A drone's 50 L pesticide tank has a hollow-moulded neck, too rough to seal a lid. This part turns it into a proper filler.

Datum: centre of the neck's top face, x along its length.

- Neck: 196 × 74 mm outside, corner radius 24. Foam 4 mm thick lies on its lip.
- Threaded strips inside the neck take M3 screws at x = ±55, 9.4 mm down, through both long sides.
- Lid: turns on a 4 × 50 mm pin across the neck at x = 113, 7.6 mm up, with a knuckle 43 mm wide. Shut, its sealing face is 8 mm up, on 3.5 mm foam. Opposite, it has a lip ending at x = -109.7, about 10.5 mm up.
- A strainer hangs inside: body 179 × 57, rim 187 × 65 mm.
- A gloved hand must shut and open the lid without tools.
- 1,500 a year.

The part has to seal twice, carry a hinge and hold the lid shut. Injection-moulded polypropylene does all of it in one piece: it resists the chemicals and it can flex.

A skirt about 3 mm thick slips over the neck and takes the four M3 screws. Its flange stops 2.6 mm above the neck, which squeezes the 4 mm foam by a third. The screws, though, enter the tank below this foam: fitted dry, they would let pesticide that splashes into the neck seep past them and out under the skirt. So they go in with thread sealant, and the strips' designer is asked to bond a ring of 0.5 mm FKM rubber, 3 mm inside and 5.5 mm outside, round each threaded hole, on the face that meets the neck. Until the strips have these rings, the leak stays open. Squeezed by a third, which takes about 150 N from its screw, a ring takes up 0.17 mm; the neck's inside is rough by about 0.1 mm. Rubber over the whole face would be too stiff for M3 screws in plastic to squeeze so far. A 10 mm screw, through 3 mm of skirt, 3.2 mm of neck and the rubber, keeps over 3 mm of thread in the strip. The opening of 180 × 58 mm lets the strainer hang with little play, and a thin upstand round it locates the strainer's rim and the lid's foam.

Two lugs hold the hinge pin in 3.9 mm holes, so it stays by its press fit.

The latch is a moulded arm 2.4 mm thick and about 21 mm long. To pass the lid its hook moves 2.2 mm. On a rigid root that would strain the arm by 1.5 × 2.4 × 2.2 / 21² = 1.8%, but it stands on a bar of 2.4 × 2.5 mm between two ribs, and the bar's free ends, each 1.9 mm long, twist. They give about 1.4 mm of the travel, and the arm bends only 0.8 mm, at 0.7%. The twist is 1.4 / 21 = 0.067 rad, a shear strain of 0.68 × 2.4 × 0.067 / 1.9 = 5.7%, as hard on the plastic as a stretch of about 4%. Polypropylene bears that repeatedly, but with little to spare: the bar's ends are the latch's weak spot. Its hook is undercut by 10°, so the foam's push draws it in. A 10 mm ledge lets a gloved thumb free it.

The part in CadQuery (millimetres):

```python
"""Filler collar. Heights are from the floor under the drone: the neck's top face, the brief's datum, is at z = 798.4."""

import math
import cadquery as cq

BOTH = (1, -1)
CLEAR = {3: 3.4, 4: 4.5, 5: 5.5, 6: 6.6}
SHUT_OFF = 4  # the lean of an edge along which the halves of a mould shut on each other
NECK_W = 196
NECK_L = 74
NECK_R = 24
COLLAR_FOOT, COLLAR_SCREW_Z, COLLAR_SEAT, COLLAR_TOP, LID_SEAT, LID_TOP = 785.2, 789, 801, 804, 806.4, 820
COLLAR_SCREW_X = 55
LID_HINGE = (113, 806)
LID_LUG = 22


def slope(angle):
    return math.tan(math.radians(angle))


def block(w, l, z0, z1, at=(0, 0), r=0, draft=0):
    """The rectangle, with corners r, from z0 to z1; it narrows by the draft on its way."""
    less = abs(z1 - z0) * slope(draft)
    start = cq.Sketch().rect(w, l)
    end = cq.Sketch().rect(w - 2 * less, l - 2 * less)
    if r:
        start = start.vertices().fillet(r)
        end = end.vertices().fillet(max(r - less, 0.3))
    return (
        cq.Workplane("XY")
        .placeSketch(start, end.moved(cq.Location((0, 0, z1 - z0))))
        .loft(ruled=True)
        .translate((at[0], at[1], z0))
    )


def filler(grow, z0, z1, draft=0):
    return block(NECK_W + 2 * grow, NECK_L + 2 * grow, z0, z1, r=NECK_R + grow, draft=draft)


HINGE_PIN_D = 4
HINGE_LUG_T = 4
LATCH_X, LATCH_W, LATCH_ROOT, LID_LIP = -(NECK_W / 2 + 12), 20, COLLAR_FOOT + 2.5, LID_SEAT + 2.5
HOOK_REACH = 2.5
HOOK_RAMP = 3.3
HOOK_ANGLE = 10
LATCH_LEDGE = 10
BASKET_RIM = COLLAR_TOP + 1.5


def hook(reach, gap=0):
    """A point of the face on which latch and lid bear, so far in from the latch's arm; it is undercut, so the seal's push draws the latch in."""
    return LATCH_X + reach, LID_LIP + (HOOK_RAMP - reach) * slope(HOOK_ANGLE) + gap


def latch_sides():
    half = LATCH_W / 2
    top = half - (LID_TOP - LATCH_ROOT) * slope(SHUT_OFF)
    return (
        cq.Workplane("YZ", origin=(LATCH_X, 0, 0))
        .polyline([(-half, LATCH_ROOT), (half, LATCH_ROOT), (top, LID_TOP), (-top, LID_TOP)])
        .close()
        .extrude(2 * LATCH_LEDGE, both=True)
    )


def lid_latch():
    """It springs over the lid when a hand presses that onto its seal, with about 30 N; a thumb on its ledge frees the lid."""
    back = LATCH_X - 2.6
    return (
        cq.Workplane("XZ")
        .polyline([
            (back, LATCH_ROOT),
            (LATCH_X - 0.2, LATCH_ROOT),
            hook(0, 0.03),
            hook(HOOK_REACH, 0.03),
            hook(HOOK_REACH - 0.1, 0.9),
            (LATCH_X - 0.3, LID_LIP + 6.5),
            (LATCH_X - 0.5, LID_TOP - 2),
            (LATCH_X - 1.9, LID_TOP - 2),
            (back + 0.2, COLLAR_SEAT + 2.4),
            (back - LATCH_LEDGE + 0.1, COLLAR_SEAT + 2),
            (back - LATCH_LEDGE, COLLAR_SEAT),
            (back - 0.15, COLLAR_SEAT),
        ])
        .close()
        .extrude(LATCH_W, both=True)
        .intersect(latch_sides())
    )


def filler_collar_moulding():
    x, z = LID_HINGE
    piece = filler(3.1, COLLAR_TOP, COLLAR_FOOT, draft=0.7)
    piece = piece.union(filler(6, COLLAR_SEAT, COLLAR_TOP, draft=1))
    for s in BOTH:
        y = s * (LID_LUG + HINGE_LUG_T / 2)
        piece = piece.union(block(10, HINGE_LUG_T, COLLAR_SEAT, z + 5, at=(x, y), r=1, draft=1))
        for height in (COLLAR_TOP - 1, COLLAR_FOOT + 7):
            piece = piece.union(block(15, HINGE_LUG_T, COLLAR_SEAT, height, at=(x - 7.5, y), r=1, draft=1))
        piece = piece.union(block(16, 2.8, COLLAR_SEAT, COLLAR_FOOT, at=(LATCH_X + 4, s * (LATCH_W / 2 + 3)), draft=1))
    return (
        piece
        .union(block(2.4, LATCH_W + 6, COLLAR_FOOT, LATCH_ROOT, at=(LATCH_X - 1.4, 0)))
        .union(lid_latch())
        .union(filler(-2, COLLAR_TOP, BASKET_RIM))
        .cut(filler(-4, COLLAR_TOP, BASKET_RIM))
        .cut(filler(0.25, COLLAR_FOOT, COLLAR_SEAT, draft=0.7))
        .cut(filler(-8, COLLAR_SEAT, COLLAR_TOP, draft=1))
    )


# The M3 screws enter the tank below the neck's foam: they need thread sealant, and rubber rings between strips and neck, which the strips do not have yet
screw_holes = (
    cq.Workplane("XZ")
    .pushPoints([(a * COLLAR_SCREW_X, COLLAR_SCREW_Z) for a in BOTH])
    .circle(CLEAR[3] / 2)
    .extrude(NECK_L, both=True)
)
hinge_holes = (
    cq.Workplane("XZ")
    .pushPoints([LID_HINGE])
    .circle((HINGE_PIN_D - 0.1) / 2)
    .extrude(LID_LUG + HINGE_LUG_T + 1, both=True)
)

result = filler_collar_moulding().cut(screw_holes).cut(hinge_holes)
```
